- Lines the hollow centre of a robot's forearm gearbox: cables pass inside, grease stays outside.
- Datum: floor of a recess in the gearbox's turning carrier, Ø85 and 5 mm deep. Depths run back from it.
- Carrier bore: Ø50 H7, to a depth of 86 mm. The recess floor has four M5 threads on Ø68 and an O-ring groove between about Ø53 and Ø59.
- Behind the bore, an input gear with a Ø53 hole turns at up to 1660 rpm.
- A fixed 48 x 72 x 8 shaft seal lies at 185 to 193 mm. A fixed rubber bush begins at 196 mm.
- The part turns with the carrier, ±210°, at up to 190 °/s.
- Five lines pass through, within a 36 mm circle.
- It goes in from the recess side.
- Yearly need: 300.

The tube has to seal at both ends while a fast gear spins round its middle. It is turned from C45 tube, and its pilot and seal track are ground.

A collar of Ø84 x 5 fills the recess, presses on the O-ring and takes the four screws. The pilot behind it is Ø49.97, 0.03 mm under the bore, so the far end runs true over the 86 mm of guidance. From there on the tube is Ø48. It clears the gear by 2.5 mm all round, and the ground track slides through the carrier's bore without touching it.

The tube ends at 194.5 mm, just past the seal and 1.5 mm short of the fixed bush. The bore of 42 mm leaves 3 mm round the lines and a 3 mm wall at the track. The bore's chamfers, 1 mm at the collar and 0.5 mm at the far end, keep edges off the cables. The outer chamfer at the far end leads the track into the seal. The track goes in against the lip, which for a 48 mm shaft needs an end of at most Ø44.5 and a slope of 15 to 30°; a chamfer of 1 mm at 45° would leave Ø46. So this one is 1.75 mm deep and 3.5 mm long, which gives Ø44.5 at 27° and leaves 0.75 mm of end face. It ends at 191 mm, clear of the lip, which runs at about 187 mm.

The part in CadQuery (millimetres):

```python
"""Cable tube 4. Its z runs forward along the axis: the recess floor is at z = 461, and a depth t behind it at z = 461 - t."""

import cadquery as cq

PILOT_PLAY = 0.03
BUSH_T = 8
NECK_REAR = 256
COLLAR_T, COLLAR_D = 5, 84
COLLAR_TOP = 466
SCREW_CLEARANCE, SCREW_CIRCLE_R = 5.5, 34  # four M5 screws

TUBE_4_SEAL = (48, 72, 8)
TUBE_4_D, TUBE_4_BORE = 50 - PILOT_PLAY, 42
TUBE_4_STEP = 375
TUBE_4_END = NECK_REAR + 1 + BUSH_T + 1.5
TUBE_4_LEAD, TUBE_4_EDGE = (1.75, 3.5), 0.5  # chamfers at the far end: the outer one's depth and length, which lead the track in against the seal's lip, and the bore's
CHAMFER = 1  # collar's rim and the bore's mouth

seal_r, tube_r, collar_r, bore_r = TUBE_4_SEAL[0] / 2, TUBE_4_D / 2, COLLAR_D / 2, TUBE_4_BORE / 2
collar_floor = COLLAR_TOP - COLLAR_T

# The (r, z) points of the section, up the outside and down the bore
TUBE_4 = [
    (seal_r - TUBE_4_LEAD[0], TUBE_4_END),
    (seal_r, TUBE_4_END + TUBE_4_LEAD[1]),
    (seal_r, TUBE_4_STEP),
    (tube_r, TUBE_4_STEP),
    (tube_r, collar_floor),
    (collar_r - CHAMFER, collar_floor),
    (collar_r, collar_floor + CHAMFER),
    (collar_r, COLLAR_TOP - CHAMFER),
    (collar_r - CHAMFER, COLLAR_TOP),
    (bore_r + CHAMFER, COLLAR_TOP),
    (bore_r, COLLAR_TOP - CHAMFER),
    (bore_r, TUBE_4_END + TUBE_4_EDGE),
    (bore_r + TUBE_4_EDGE, TUBE_4_END),
]

result = (
    cq.Workplane("XZ")
    .polyline(TUBE_4)
    .close()
    .revolve(360, (0, 0), (0, 1))
    .faces(">Z")
    .workplane(origin=(0, 0, COLLAR_TOP))
    .polarArray(SCREW_CIRCLE_R, 45, 360, 4)
    .hole(SCREW_CLEARANCE)
)
```
